The left half of a toy robot's head houses the cells, circuit board and face. Datum: the middle plane x = 0, the waist axis y = 0 (rear positive), heights from the floor.

- The right half meets it at x = 0 and is screwed on from the right.
- The torso's neck rises inside to height 123 and carries the head. In its side is a 4.15 mm hole at y −4, height 118.5, and at its rear a screw point at y 33, height 114.
- Face plate: oval, 77.2 × 50.6 mm with a 1 mm flange, leaning 11° forward, centred at y −47, height 135. That point is the hood's front: the plate's face lies 0.9 mm behind it, and the flange, with a diffuser of the same outline at its back, from 2 to 4.7 mm behind it.
- Ear ring: 36.6 mm, at y −4, height 135, foot at x 35.2. An ear cap, screwed on from inside the head, holds it down.
- Board: 56 × 23 × 1.6 mm, upright, rear face at y −23.4, lower edge at 125.2.
- Battery tray lugs: 6 × 1.6 mm at y −6 and 12, top at 161, reaching x 27.4.
- Lid in the crown: 48.4 mm wide.
- Slide switch in the back, half in each shell: 12.7 mm wide, 6.9 high and 8 deep, base at y 35.4, middle at height 135. Its lever passes through the rear wall and reaches 4 mm to each side.
- 110 N from above; drops.
- 300,000 a year.

Face plate, board and tray enter from the middle plane, so the shell is drawn sideways in ABS with 2 mm walls. The openings for face, neck and lid all reach that plane, and the core forms them without slides.

The loads go straight to the neck. A shelf just above height 123 rests on the torso, and a 4 mm peg enters its side hole. Ribs at the rear reach round the neck screw.

Three screw bosses, two at the back and one behind the top of the face, end in spigots that enter the right half. A small dowel aligns the chin. The screws come from the right, so this side shows none.

A groove behind the hood grips the face plate's flange and the diffuser. Shelves hold the board's edge, and two sockets take the tray's lugs. This half closes over parts already standing in the other, so those pockets have flared mouths. The ear ring sits in a round recess with a 2.6 mm screw hole at its centre.

The model, in build123d:

```python
"""Head left."""

import functools
import math
from bisect import bisect
from itertools import accumulate
from build123d import *

WALL, DRAFT, RIB_DRAFT = 2, 1, 0.7
SHUT_LEAN, GATE_ROOM = 3, 0.6  # of edges and faces on which a mould shuts, and the room for what is left of a gate
PILOT_D = 1.9
FREE_D = 2.6
BOSS_D = 4.8
WELL_D = 5
WELL_FLOOR = 1.6
SEAM_SPIGOT, DOWEL_D, DOWEL_L, DOWEL_BOSS = 1.2, 1.8, 2, 3.9  # screw bosses and dowels cross each seam and locate its halves
HEAD_MID, HEAD_BACK = 135, 46
HEAD_ROWS = [(-56, 41.8, 106.8, 163, 2.65, 2.7), (-43, 41.8, 106.6, 163.4, 2.65, 2.7), (-32, 41.6, 106.5, 166.5, 2.5, 2.6), (-20, 41.8, 104.5, 172, 2.2, 2.4),
             (-8, 42, 102, 176.3, 2.1, 2.3), (4, 42.3, 101, 177.5, 2.1, 2.3), (14, 41.8, 102, 176.5, 2.1, 2.3)]
FACE_Y, FACE_LEAN, HOOD_ROUND = -47, 11, 1.5  # front of the hood at its widest line, how far it leans forward, and the radius of its rim
VISOR_HALF, VISOR_HIGH, VISOR_FULL, VISOR_FLANGE = 38.6, 25.3, 2.6, 1
LIP = 2
DIFFUSER_BACK = 4.7
HOOD_BACK = 6.4
NUB_Y, NUB_HALF, NUB_LONG, NUB_TOP = -41, 4, 7, 166.8
EAR_Y = -4
EAR_D = 36.6
EAR_SEAT = 35.2
FIN_SOCKET = (-6.5, 9, 157)  # y, length and top of the empty socket above each ear
HEAD_SCREWS = [(36.9, 123.8), (36, 146), (-39.5, 153)]  # y and z
NECK_SCREW_Z, NECK_SEAT_Y, NECK_HEAD_Y = 114, 33, 38
NECK_PEG_X, NECK_PEG_Z, NECK_PEG_D, CHIN_DOWEL = 30.2, 118.5, 4, (-33.6, 109.8)  # each shell has a peg in the torso's side
SWITCH_Y = 35.4  # base of the slide switch in the back of the head
BOARD_Y, BOARD_LOW, BOARD_W, BOARD_H, BOARD_T = -23.4, 125.2, 56, 23, 1.6
TRAY_HALF = 24.2
TRAY_TOP = 161
TRAY_LUGS = (-6, 12)
LUG_LONG = 6
LUG_T = 1.6
LID_HALF = 24.2
LID_FRONT = -36
LID_BACK = 34.4
SEAM_Y = -4
TORSO_TOP = 123
TORSO_FULL = 2.15
TORSO_ROWS = [(70, 33.4, -35.2, 33.4), (80, 33, -34, 33), (90, 32.6, -32.8, 32.6), (102, 33, -31, 32.8), (114, 33, -31, 32.8), (125, 30.6, -29, 30.4)]


def polar(length, degrees, start=(0, 0)):
    return start[0] + length * math.cos(math.radians(degrees)), start[1] + length * math.sin(math.radians(degrees))


def bearing(a, b):
    return math.degrees(math.atan2(b[1] - a[1], b[0] - a[0]))


X, Y, Z = Vector(1, 0, 0), Vector(0, 1, 0), Vector(0, 0, 1)
SUBTRACT = Mode.SUBTRACT
SHUT_SLOPE = math.tan(math.radians(SHUT_LEAN))


def peg(start, way, length, d, draft=RIB_DRAFT):
    """A round pin, boss or hole from start along way, narrowing by draft (widening, if that is negative)."""
    at = Plane(origin=start, z_dir=way)
    return Solid.make_cone(d / 2, d / 2 - length * math.tan(math.radians(draft)), length, at) if draft else Solid.make_cylinder(d / 2, length, at)


def pilot(start, way, length):
    """The cored hole of a thread-forming screw."""
    return peg(start, way, length, PILOT_D)


def inset(points, by):
    """The polygon, so much smaller all round."""
    turn = math.copysign(1, sum(a[0] * b[1] - a[1] * b[0] for a, b in zip(points, [*points[1:], points[0]])))
    out = []
    for before, here, after in zip([points[-1], *points[:-1]], points, [*points[1:], points[0]]):
        a, b = (Vector(*polar(turn, bearing(p, q) + 90)) for p, q in ((before, here), (here, after)))
        out.append(tuple(Vector(*here) + (a + b) * (by / (1 + a.dot(b))))[:2])
    return out


def prism(at, points, depth, draft=0):
    """The polygon on the plane at, raised by depth and narrowing by draft."""
    ends = [[at.from_local_coords((*p, high)) for p in ring] for ring, high in ((points, 0), (inset(points, abs(depth) * math.tan(math.radians(draft))), depth))]
    sides = [[ends[0][k - 1], ends[0][k], ends[1][k], ends[1][k - 1]] for k in range(len(points))]
    return Solid(Shell([Face(Wire.make_polygon(corners)) for corners in ends + sides])).fix()


def rect(a0, a1, b0, b1):
    return [(a0, b0), (a1, b0), (a1, b1), (a0, b1)]


def turned(profile, at=Plane.XY, arc=360):
    """The profile (radius, height), turned about the normal of at."""
    return Solid.revolve(Face(Wire.make_polygon([at.from_local_coords((r, 0, h)) for r, h in profile])), arc, Axis(at.origin, at.z_dir))


def spigot(start, way, d=BOSS_D - 0.2, length=SEAM_SPIGOT):
    """The end of a screw boss, or a dowel, that crosses a seam."""
    return turned([(0, 0), (d / 2, 0), (d / 2, length - 0.3), (d / 2 - 0.3, length), (0, length)], Plane(origin=start, z_dir=way))


def oval(at, half, high, full):
    """A face between ellipse (full = 2) and rectangle."""
    ring = [polar(1, 5 + k * 10) for k in range(36)]
    points = [at.from_local_coords((half * c / (s := (abs(c) ** full + abs(d) ** full) ** (1 / full)), high * d / s)) for c, d in ring]
    return Face(Wire([Edge.make_spline(points, periodic=True)]))


def side(x):
    """The plane on which points are (y, z), facing +x."""
    return Plane.YZ.offset(x)


def arch(x, high, y0, y1, n0, n1, mid, slope, foot):
    """Half a section across X: from y0 over its crest at mid to y1. n: 2 is an ellipse, 5 nearly square. Both sides lean in by slope, the draft."""
    fine = []
    for k in range(401):
        t = k * math.pi / 400
        half, n = (mid - y0, n0) if k < 200 else (y1 - mid, n1)
        rise = math.sin(t) ** (2 / n) if 0 < k < 400 else 0
        fine.append(Vector(x, mid - (half - min(slope * high, half / 2) * rise) * math.copysign(abs(math.cos(t)) ** (2 / n), math.cos(t)), high * rise))
    run = [0, *accumulate((b - a).length for a, b in zip(fine, fine[1:]))]
    spots = [(bisect(run, s := run[-1] * k / 16) - 1, s) for k in range(1, 16)]
    points = [fine[0], *(fine[i] + (fine[i + 1] - fine[i]) * ((s - run[i]) / (run[i + 1] - run[i])) for i, s in spots), fine[-1]]
    ways = [Vector(0, slope, way).normalized() * (run[-1] / 16) for way in (1, -1)]
    curve = Edge.make_spline([p - Z * foot for p in points], ways, parameters=list(range(17)), scale=False)
    return Wire([curve, Edge.make_line(curve @ 1, curve @ 0)])


def evenly(rows, count):
    """Rows at even steps, on curves that pass through the given ones and never overshoot them."""
    steps = [math.hypot(b[0] - a[0], max(abs(v - u) for u, v in zip(a[1:4], b[1:4]))) for a, b in zip(rows, rows[1:])]
    rates = [[(v - u) / h for u, v in zip(a, b)] for a, b, h in zip(rows, rows[1:], steps)]
    slopes = [rates[0], *([2 * p * q / (p + q) if p * q > 0 else 0 for p, q in zip(a, b)] for a, b in zip(rates, rates[1:])), rates[-1]]
    out = []
    for i in range(count):
        s, k = i * sum(steps) / (count - 1), 0
        while k < len(steps) - 1 and s > steps[k]:
            s, k = s - steps[k], k + 1
        t, h = s / steps[k], steps[k]
        out.append([(1 + 2 * t) * (1 - t) ** 2 * a + t * (1 - t) ** 2 * h * p + t * t * (3 - 2 * t) * b + t * t * (t - 1) * h * q for a, b, p, q in zip(rows[k], rows[k + 1], slopes[k], slopes[k + 1])])
    return out


def half_skin(rows, at, mid=None, dome=None, less=0, past=(0, 0), draft=1.5, count=20):
    """A smooth half body on the plane at, through rows (x, height, y0, y1, n0, n1). dome: the x at which its far end closes.
    less: the same body so much smaller all round, reaching a little below the plane and, by past, beyond its ends."""
    def grade(k, i):
        a, b = rows[max(k - 1, 0)], rows[min(k + 1, len(rows) - 1)]
        return less * math.hypot(1, (b[i] - a[i]) / (b[0] - a[0]))

    foot = 0.5 if less else 0
    laid = [[r[0], r[1] - grade(k, 1) + foot, r[2] + grade(k, 2), r[3] - grade(k, 3), *r[4:]] for k, r in enumerate(rows)]
    laid[0][0] -= past[0]
    laid[-1][0] += past[1]
    if dome:
        x, high, y0, y1, n0, n1 = laid[-1]
        centre = (y0 + y1) / 2 if mid is None else mid
        for f in (0.97, 0.92, 0.85, 0.76, 0.66, 0.55, 0.44, 0.32, 0.2, 0.06):
            laid.append([x + (dome - less - x) * math.sqrt(1 - f * f), high * f + foot * (1 - f), centre + (y0 - centre) * f, centre + (y1 - centre) * f, n0, n1])
    return Solid.make_loft([at * arch(*r, (r[2] + r[3]) / 2 if mid is None else mid, math.tan(math.radians(draft)), foot) for r in evenly(laid, count)])


@functools.cache
def head_skin(less=0):
    """The left half of the head."""
    return half_skin(HEAD_ROWS, Plane.YZ, HEAD_MID, HEAD_BACK, less, past=(1 if less else 0, 0), count=26)


FACE = Plane(origin=(0, FACE_Y, HEAD_MID), x_dir=X, z_dir=(0, *polar(1, 180 + FACE_LEAN)))


def visor_slab(grow, deep, deeper):
    """The visor's outline, so much larger, between two depths behind the front of the hood."""
    return Solid.extrude(oval(FACE.offset(-deep), VISOR_HALF + grow, VISOR_HIGH + grow, VISOR_FULL), FACE.z_dir * (deep - deeper))


def hood_mouth(grow, deep, deeper):
    """The left half of the visor's outline, but leaning at the seam, which makes it a quarter of a millimetre higher there"""
    at, half, high = FACE.offset(-deep), VISOR_HALF + grow, VISOR_HIGH + grow
    ring = [polar(1, a) for a in range(-75, 76, 10)]
    points = [Vector(half * c / (s := (abs(c) ** VISOR_FULL + abs(d) ** VISOR_FULL) ** (1 / VISOR_FULL)), high * d / s) for c, d in ring]
    top = Vector(-1, points[-1].Y + (points[-1].X + 1) * SHUT_SLOPE)
    edges = [Edge.make_spline(points, [(1, SHUT_SLOPE, 0), (-1, SHUT_SLOPE, 0)]), *Wire.make_polygon([points[-1], top, (top.X, -top.Y), points[0]], close=False).edges()]
    return Solid.extrude(at * Face(Wire(edges)), FACE.z_dir * (deep - deeper))


def ahead_of_face(deep, lean):
    """All that lies ahead of that depth; lean gives it draft toward the side."""
    return prism(Plane(FACE.offset(-deep).location * Rot(0, lean, 0)), rect(-10, 60, -50, 50), 30)


def visor_groove():
    """Narrows toward the sides, where it grips visor and diffuser."""
    slack = (VISOR_HALF + VISOR_FLANGE) * math.tan(math.radians(RIB_DRAFT))
    return (visor_slab(VISOR_FLANGE + 0.1, LIP - 1, DIFFUSER_BACK + 1) & ahead_of_face(DIFFUSER_BACK + slack, -RIB_DRAFT)) - ahead_of_face(LIP - slack, RIB_DRAFT)


def visor_gate_room():
    """A pocket in the floor of the groove, for the gates of visor and diffuser."""
    across, floor = Plane(origin=FACE.origin, x_dir=FACE.y_dir, z_dir=X), -VISOR_HIGH - VISOR_FLANGE
    return prism(across, rect(floor - GATE_ROOM, floor + 0.5, -DIFFUSER_BACK - 0.3, 0.1 - LIP), 3, RIB_DRAFT)


def neck_room(grow=0):
    """The torso's neck passes up into the head."""
    z, half, ahead, back = TORSO_ROWS[3]
    ring = [polar(1, -90 + k * 10) for k in range(19)]
    points = [((half + 0.25 + grow) * c / (s := (abs(c) ** TORSO_FULL + abs(d) ** TORSO_FULL) ** (1 / TORSO_FULL)), SEAM_Y + (abs((back if d > 0 else ahead) - SEAM_Y) + 0.25 + grow) * d / s, 95) for c, d in ring]
    points[0] = Vector(points[0]) - Y * 0.2  # lets the edge lean at the chin's seam
    curve = Edge.make_spline(points, [(1, SHUT_SLOPE, 0), (-1, 0.02, 0)])
    return Solid.extrude(Face(Wire([curve, *Wire.make_polygon([curve @ 1, curve @ 1 - X, curve @ 0 - X, curve @ 0], close=False).edges()])), Z * (TORSO_TOP - 95.5))


LID_OUTLINE = [(LID_FRONT, TRAY_TOP - 2.5), (0, TRAY_TOP - 2.5), (LID_BACK - 1.6, TRAY_TOP - 7), (LID_BACK + 2.8, 185), (LID_FRONT, 185)]


def lid_room(grow=0):
    return prism(side(-1), inset(LID_OUTLINE, -0.45 - grow), LID_HALF + 1.15 + grow, RIB_DRAFT)


def ear_recess(grow=0):
    y, long, top = FIN_SOCKET
    return [peg((EAR_SEAT - grow, EAR_Y, HEAD_MID), X, 12, EAR_D + 0.3 + 2 * grow, -DRAFT),
            prism(side(EAR_SEAT - grow), rect(y - long / 2 - grow, y + long / 2 + grow, HEAD_MID, top + grow), 12, -DRAFT)]


def flared_seat(x, points, deep):
    """A pocket whose mouth leads in what the closing shell has to catch."""
    return prism(side(x), points, deep, RIB_DRAFT) + prism(side(x), inset(points, -0.45), 1, 28)


def head_ribs():
    """Shelves for the board, sockets for the battery tray, the cradle of the switch, and what seats the head on the neck."""
    ribs = [prism(side(TRAY_HALF), rect(BOARD_Y - BOARD_T - 1.6, BOARD_Y + 5, z, z + 1.2), 20, -RIB_DRAFT) for z in (BOARD_LOW - 1.3, BOARD_LOW + 4, BOARD_LOW + BOARD_H - 6)]
    ribs += [prism(side(TRAY_HALF + 0.2), rect(y - LUG_LONG / 2 - 1.3, y + LUG_LONG / 2 + 1.3, TRAY_TOP - LUG_T - 1.3, TRAY_TOP + 1.3), 14, -RIB_DRAFT) for y in TRAY_LUGS]
    ribs += [prism(side(0), rect(SWITCH_Y - 1.4, HEAD_BACK, HEAD_MID + hand * 2.7, HEAD_MID + hand * 4.7), 36, -RIB_DRAFT) for hand in (1, -1)]
    ribs += [prism(side(26), rect(-14, 8, TORSO_TOP + 0.06, TORSO_TOP + 1.4), 14, -RIB_DRAFT)]
    ribs += [prism(side(0), rect(NECK_SEAT_Y, HEAD_BACK, NECK_SCREW_Z + hand * 1.5, NECK_SCREW_Z + hand * 2.6), 24, -RIB_DRAFT) for hand in (1, -1)]
    ribs += [prism(side(0), rect(NECK_HEAD_Y - WELL_FLOOR, HEAD_BACK, NECK_SCREW_Z - 2.2, NECK_SCREW_Z + 2.2), 24, -RIB_DRAFT)]
    seats = [flared_seat(TRAY_HALF, rect(BOARD_Y - BOARD_T - 0.12, BOARD_Y + 0.12, BOARD_LOW - 0.05, BOARD_LOW + BOARD_H + 0.1), BOARD_W / 2 + 0.1 - TRAY_HALF)]
    seats += [flared_seat(TRAY_HALF + 0.2, rect(y - LUG_LONG / 2 - 0.1, y + LUG_LONG / 2 + 0.1, TRAY_TOP - LUG_T - 0.08, TRAY_TOP + 0.08), 6.3) for y in TRAY_LUGS]
    return [part for rib in ribs for part in rib.cut(*seats).solids()]


def switch_room(grow=0):
    body, lever = rect(SWITCH_Y, SWITCH_Y + 8, HEAD_MID - 3.45, HEAD_MID + 3.45), rect(SWITCH_Y + 7, HEAD_BACK + 2, HEAD_MID - 2, HEAD_MID + 2)
    return [prism(side(-1), inset(points, -0.13 - grow), deep + grow, RIB_DRAFT) for points, deep in ((body, 7.45), (lever, 5.5))]


def neck_screw_room(grow=0):
    return [peg((0, NECK_HEAD_Y - grow, NECK_SCREW_Z), Y, 6, WELL_D - 0.2 + grow, 0), peg((0, NECK_HEAD_Y - 4, NECK_SCREW_Z), Y, 5, FREE_D + grow, 0)]


def head_half(inner):
    """What both halves share, drawn as the left one. inner: its screw bosses."""
    with BuildPart() as half:
        add(head_skin())
        add(ahead_of_face(0, RIB_DRAFT), mode=SUBTRACT)
        fillet(half.faces().sort_by(Axis.Y)[0].edges().sort_by(Axis.X)[-1], HOOD_ROUND)
        add(prism(side(0), [(NUB_Y - NUB_LONG / 2, NUB_TOP - 4.6), (NUB_Y - NUB_LONG / 2, NUB_TOP - 0.5), (NUB_Y - NUB_LONG / 2 + 0.5, NUB_TOP), (NUB_Y + NUB_LONG / 2 - 1, NUB_TOP), (NUB_Y + NUB_LONG / 2, NUB_TOP - 4)], NUB_HALF, 2))
        chin = peg((0, *CHIN_DOWEL), X, 26, DOWEL_BOSS, -0.55)
        add(head_skin(WALL).cut(ahead_of_face(HOOD_BACK, RIB_DRAFT), *ear_recess(1.6), *head_ribs(), chin, *inner), mode=SUBTRACT)
        add(prism(side(0), rect(NUB_Y - 1.9, NUB_Y + 1.4, NUB_TOP - 6, NUB_TOP - 1.6), NUB_HALF - 1.5), mode=SUBTRACT)  # cores the nub
        add([hood_mouth(0.1, -1, LIP), visor_groove(), visor_slab(-0.6, LIP, HOOD_BACK + 1)], mode=SUBTRACT)
        add(visor_gate_room(), mode=SUBTRACT)
        add([neck_room(), lid_room(), *switch_room()], mode=SUBTRACT)
        add(neck_screw_room(), mode=SUBTRACT)
        add(spigot((EAR_SEAT - 1, SEAM_Y, NECK_PEG_Z), -X, NECK_PEG_D, EAR_SEAT - 1 - NECK_PEG_X))
        add([*ear_recess(), peg((EAR_SEAT - 3, EAR_Y, HEAD_MID), X, 4, FREE_D, 0)], mode=SUBTRACT)
    return half.part


with BuildPart() as head:
    add(head_half([peg((0, *at), X, 42, BOSS_D - 0.2, -RIB_DRAFT) for at in HEAD_SCREWS]))
    add([*[spigot((0, *at), -X) for at in HEAD_SCREWS], spigot((0, *CHIN_DOWEL), -X, DOWEL_D, DOWEL_L)])
    add([pilot((-SEAM_SPIGOT, *at), X, 14) for at in HEAD_SCREWS], mode=SUBTRACT)

result = head.part
```
